Two 4 mm cables leave a motor cover through a slot that must be closed against dust. With the cover on, the opening is 14 mm wide and 12.1 mm high, and some 10 mm deep from inside to outside. The cables lie side by side, 6 mm between centres about the slot's middle, 8.15 mm above its lower edge. The slot is open at the bottom, so the cover lifts off while the cables stay in place, and the closure should stay with them. A strap inside takes any pull. Connectors go on the cables afterwards. Indoor use at 10 to 35 °C, beside a warm motor; 90 a year.

A mould would never pay at 90 a year, and a flat shape is enough here, so the grommet is laser cut from 3 mm EPDM sheet. EPDM stands the motor's warmth and stays soft.

The outline is 14.2 x 12.3 mm, 0.2 mm over the opening in each direction. The cover squeezes it as it slides down, and that closes the edges without glue. Two 4 mm holes fit the cables' jackets, with 2 mm of rubber between them and about as much to the nearest edges.

There is no slit. The cables are threaded through before their connectors go on, and the rubber then stays whole and stays on them when the cover is lifted. No strength is asked of it, because the strap holds the cables.

The model, in OpenSCAD:

```openscad
// Cable grommet. Stays on the cables, and fills the cap's slot round them

$fn = 96;

NIP = 0.1;  // left under the motor cover's rim, so that its screws always clamp the flange inside it
BRACKET_T = 12;
CABLE_D = 4;
HOUSING_FLANGE = 11;
HOLDER_FLANGE_T = 3;
STATOR_BODY_L = 13;
CABLE_SPLIT = 3;
CABLE_SQUEEZE = 0.3;
CAP_SLOT_W = 14;
CAP_SLOT_L = 15;
GROMMET_T = 3;
GROMMET_OVER = 0.2;
AT_FLANGE = BRACKET_T + HOUSING_FLANGE;
AT_CAP = AT_FLANGE + NIP;
AT_BOARD = AT_FLANGE + STATOR_BODY_L;
AT_CABLE = AT_BOARD - (CABLE_D - CABLE_SQUEEZE) / 2;
CAP_SKIRT = HOLDER_FLANGE_T - NIP;
GROMMET_HOLES = [for (k = [-1, 1]) [k * CABLE_SPLIT, AT_CABLE - AT_CAP - CAP_SKIRT]];

module grommet_outline() {
    width = CAP_SLOT_W + GROMMET_OVER;
    translate([-width / 2, 0])
        square([width, CAP_SLOT_L - CAP_SKIRT + GROMMET_OVER]);
}

module grommet() {
    linear_extrude(GROMMET_T)
        difference() {
            grommet_outline();
            for (p = GROMMET_HOLES)
                translate(p) circle(d = CABLE_D);
        }
}

grommet();
```
